Needed: the contact through which a robot vacuum takes its charge from the station, 600,000 a year, two to a robot.

A sprung wiper in the station slides on to it at each docking and carries 2 A at 20 V. It may land 10 mm off centre to either side and 4 mm up or down.

The contact is glued to a flat land, 26 mm wide and 10 mm high, on a plastic window band that is 3.2 mm thick there. Above and below the land the band has a way through to the inside, 6.4 mm wide and 1.6 mm high, centred 6.5 mm from the land's middle. The supply lead is joined on from inside. Damp hands, dust and wet floors are normal.

Brass C260 strip, 0.4 mm thick, bends sharply without cracking and takes solder. Nickel plating keeps the face bright in damp air. At 600,000 a year a progressive die pays: it pierces the pilots, trims the sides, coins the rim, bends and parts.

The face is 26 x 12 mm with 1.5 mm corners, and flat over 25.6 x 11.6 mm, so a wiper that is 10 mm off sideways and 4 mm off in height still lands on flat metal.

A tab 4 mm wide turns back from the upper and the lower edge and passes through the band. Each reaches 6 mm back from the land, so 2.8 mm stands clear inside for the lead. At 2 A a tab carries 2/(4 × 0.4) = 1.25 A/mm², which hardly warms it.

The bends have a 0.4 mm inner radius, so the wiper meets a rounded edge above and below, but only across the 4 mm of each tab. Beside the tabs a plain cut would leave a square edge, 0.4 mm high, on which a wiper that lands off centre can catch. So the rim of the face has a 0.2 mm radius on the outside, coined in the die between trimming and bending, with the burr towards the band. A wiper with a nose radius of 1 mm or more meets this rounding, not the 0.2 mm of upright edge under it. The coin also crosses the links that hold the plate in the strip, so the two ends part with the same rounded edge. Both tabs are alike, and the plate fits either way up and on either side.

The model, in OpenSCAD:

```openscad
// Charging plate.

$fn = 96;

CONTACT_W = 26;
CONTACT_H = 12;
CONTACT_T = 0.4;
CONTACT_TAB = [4, 6];
CONTACT_EDGE = 0.2;  // coined radius round the face
CONTACT_R = 1.5;     // corner radius of the face

STEP = 360 / $fn;

// A point on the tab's bend, at an angle from straight up.
function at(radius, a) =
    [CONTACT_H / 2 + radius * sin(a), -CONTACT_T + radius * cos(a)];

// One round corner of the face, with its coined upper edge.
module corner() {
    rotate_extrude()
        polygon([
            [0, 0],
            [CONTACT_R, 0],
            for (a = [0 : STEP : 90])
                [CONTACT_R - CONTACT_EDGE + CONTACT_EDGE * cos(a),
                 CONTACT_T - CONTACT_EDGE + CONTACT_EDGE * sin(a)],
            [0, CONTACT_T]
        ]);
}

// so that the wiper doesn't catch beside the tabs
module face() {
    hull()
        for (x = [-1, 1], y = [-1, 1])
            translate([x * (CONTACT_W / 2 - CONTACT_R), y * (CONTACT_H / 2 - CONTACT_R), 0])
                corner();
}

module tab() {
    w = CONTACT_TAB[0];
    reach = CONTACT_TAB[1];
    r = CONTACT_T;
    y = CONTACT_H / 2;

    rotate([90, 0, 90])
        linear_extrude(height = w, center = true)
            polygon([
                for (a = [0 : STEP : 90]) at(r, a),
                [y + r, -reach],
                [y + 2 * r, -reach],
                for (a = [0 : STEP : 90]) at(2 * r, 90 - a),
                [y - r, r],  // its root runs into the face, at full thickness
                [y - r, 0]
            ]);
}

module charging_plate() {
    union() {
        face();
        for (turn = [0, 180])
            rotate([0, 0, turn])
                tab();
    }
}

charging_plate();
```
